One piece turns the piston's stroke into the motion of three jaws, 120° apart, outward as it rises. Heights are from the underside of its arms, jaws open.
- Jaws: each has a T-slot sloping inward at 35° from the axis; neck 5 wide, head 9 wide and 3 deep, behind lips 2.5 thick. The lip face is at radius 18.2 at z = -5, where the jaw ends.
- Stroke: 8.6 mm down from here.
- Housing: 12 mm rod bore from z = -9 to -15, with an O-ring from -11 to -13 that seals on the rod; pocket floor at -9, with arms of room 11.5 wide to radius 21.5.
- Cover: underside at z = 10.
- Piston: seats on a shoulder at z = -22.5, with an 8 mm pilot bore through a 3 mm floor, held by an M5 screw from below. Above the floor its 12.1 mm socket surrounds the rod up to z = -15, with a second O-ring on the rod.
- Load: 1,409 N upward, shared by the jaws. Greased. 600 a year.

Sliding under load in both directions calls for hard faces, so this is 16MnCr5, case hardened and ground, with a chromed rod. Rod and arms are one piece: the rod is turned, the arms are milled, and each slope is cut on an angle plate.

The arms are 9.5 mm high, which leaves 0.5 mm under the cover. At the bottom of the stroke only 5.9 mm of that overlaps the jaw. There each jaw takes 1,409 / 3 / sin 35° = 819 N on 8.7 × 7.2 mm, 13 MPa. The T-heads are 2.94 mm thick in their 3 mm slots, and 0.5 mm chamfers underneath lead them in from above.

The rod is 11.91 mm in its 12 mm bore. Its 7.98 mm pilot is 2.8 mm long, shorter than the piston's floor, so the screw clamps the piston against the shoulder and not against the pilot.

The model, in CadQuery:

```python
"""Wedge hook."""

from math import cos, radians, sin, tan
import cadquery as cq

EDGE = 0.2
LEAD = 0.3
SEAL_LEAD, SEAL_LEAD_LENGTH = 0.4, 0.8
HOUSING_H = 53
BORE_DEPTH = 26
ROD_D = 12
GUIDE_W = 12
GUIDE_DEPTH = 17
GUIDE_FLOOR = HOUSING_H - GUIDE_DEPTH
WEDGE_ANGLE, HOOK_FOOT_R = 35, 18.2  # slope from the axis, and where the jaw's lips meet the guide floor
LIP_T, HOOK_T, HOOK_W, NECK_W = 2.5, 3, 9, 5  # the T-slot in the jaw
HOOK_PLAY, HOOK_SIDE_PLAY, LIP_ROOM = 0.06, 0.3, 0.5
HOOK_LEAD = 0.5  # lead-in under each T-head and at the top of each T-slot
WEDGE_D, WEDGE_H, WEDGE_FILLET = 40, 9.5, 7.5
ROD_L = 22.5  # the rod is in its bore before the hooks reach the jaws
ROD_PLAY, RELIEF_D, RELIEF_W = 0.09, 11.4, 1.5  # chrome and anodising take half of the play
PILOT_D, PILOT_L, PILOT_PLAY = 8, 2.8, 0.02
ROD_THREAD = 10.6
ROD_DRILLED = 12.5
ARM_ANGLES = (0, 120, 240)
JAW_RATIO = tan(radians(WEDGE_ANGLE))
PISTON_H = 10.5
HUB_FLOOR = PILOT_L + EDGE
POT_H = 7
PITCH = {2.5: 0.45, 3: 0.5, 4: 0.7, 5: 0.8}
DRILL_POINT = 140
JAW_Z = POT_H + GUIDE_FLOOR
CEILING_Z = POT_H + BORE_DEPTH
PISTON_Z = CEILING_Z - PISTON_H
WEDGE_Z = PISTON_Z + HUB_FLOOR + ROD_L
WING_FOOT_R = HOOK_FOOT_R + LIP_T / cos(radians(WEDGE_ANGLE)) - (WEDGE_Z - JAW_Z) * JAW_RATIO


def point_length(d):
    return d / 2 / tan(radians(DRILL_POINT / 2))


def turned(*profile):
    """A body of revolution about z from (radius, z) corners."""
    return cq.Workplane("XZ").polyline(profile).close().revolve(360, (0, 0, 0), (0, 1, 0))


def tapped(d, thread, depth):
    """A blind metric thread along -z over its core hole."""
    core = d - PITCH[d]
    return turned((0, 0), (d / 2, 0), (d / 2, -thread), (core / 2, -thread), (core / 2, -depth), (0, -depth - point_length(core)))


def hook_plane(x, z):
    """Square to the wedge's slope: its x runs from the face of the jaw's lips into the jaw."""
    slope = radians(WEDGE_ANGLE)
    return cq.Plane(origin=(x, 0, z), xDir=(cos(slope), 0, sin(slope)), normal=(-sin(slope), 0, cos(slope)))


def wedge_arms():
    """The three arms of the wedge hook."""
    arm = cq.Workplane("XY").box(WEDGE_D, HOOK_W - HOOK_SIDE_PLAY, WEDGE_H, centered=(False, True, False))
    arms = arm
    for angle in ARM_ANGLES[1:]:
        arms = arms.union(arm.rotate((0, 0, 0), (0, 0, 1), angle))
    inner = cq.selectors.BoxSelector((-HOOK_W, -HOOK_W, 0), (HOOK_W, HOOK_W, WEDGE_H))
    arms = arms.edges("|Z").edges(inner).fillet(WEDGE_FILLET)
    return arms.intersect(cq.Workplane("XY").circle(WEDGE_D / 2).extrude(WEDGE_H))


rod, pilot, end = (ROD_D - ROD_PLAY) / 2, (PILOT_D - PILOT_PLAY) / 2, -ROD_L - PILOT_L
wedge = wedge_arms()

# Each arm ends in a sloping T-head: its face pushes the jaw out, its wings pull it in
neck = (NECK_W - HOOK_SIDE_PLAY) / 2
lip = LIP_ROOM + LIP_T + HOOK_PLAY / 2
around_hook = (
    cq.Workplane(hook_plane(HOOK_FOOT_R, JAW_Z - WEDGE_Z))
    .moveTo(LIP_T + HOOK_T - HOOK_PLAY / 2, 0)
    .rect(WEDGE_H, GUIDE_W, centered=(False, True))
    .moveTo(-LIP_ROOM, neck)
    .rect(lip, HOOK_T, centered=False)
    .moveTo(-LIP_ROOM, -neck - HOOK_T)
    .rect(lip, HOOK_T, centered=False)
    .extrude(WEDGE_D, both=True)
)
for angle in ARM_ANGLES:
    wedge = wedge.cut(around_hook.rotate((0, 0, 0), (0, 0, 1), angle))
wedge = (
    wedge.faces("<Z")
    .edges()
    .filter(lambda edge: edge.Center().Length > WING_FOOT_R + HOOK_LEAD)
    .chamfer(HOOK_LEAD)
)

wedge = wedge.union(
    turned((0, 0), (0, end), (pilot - LEAD, end), (pilot, end + LEAD), (pilot, -ROD_L), (rod - SEAL_LEAD, -ROD_L),
           (rod, SEAL_LEAD_LENGTH - ROD_L), (rod, -RELIEF_W), (RELIEF_D / 2, -RELIEF_W), (RELIEF_D / 2, 0))
)
wedge = wedge.cut(tapped(5, ROD_THREAD, ROD_DRILLED).rotate((0, 0, 0), (1, 0, 0), 180).translate((0, 0, end)))

result = wedge
```
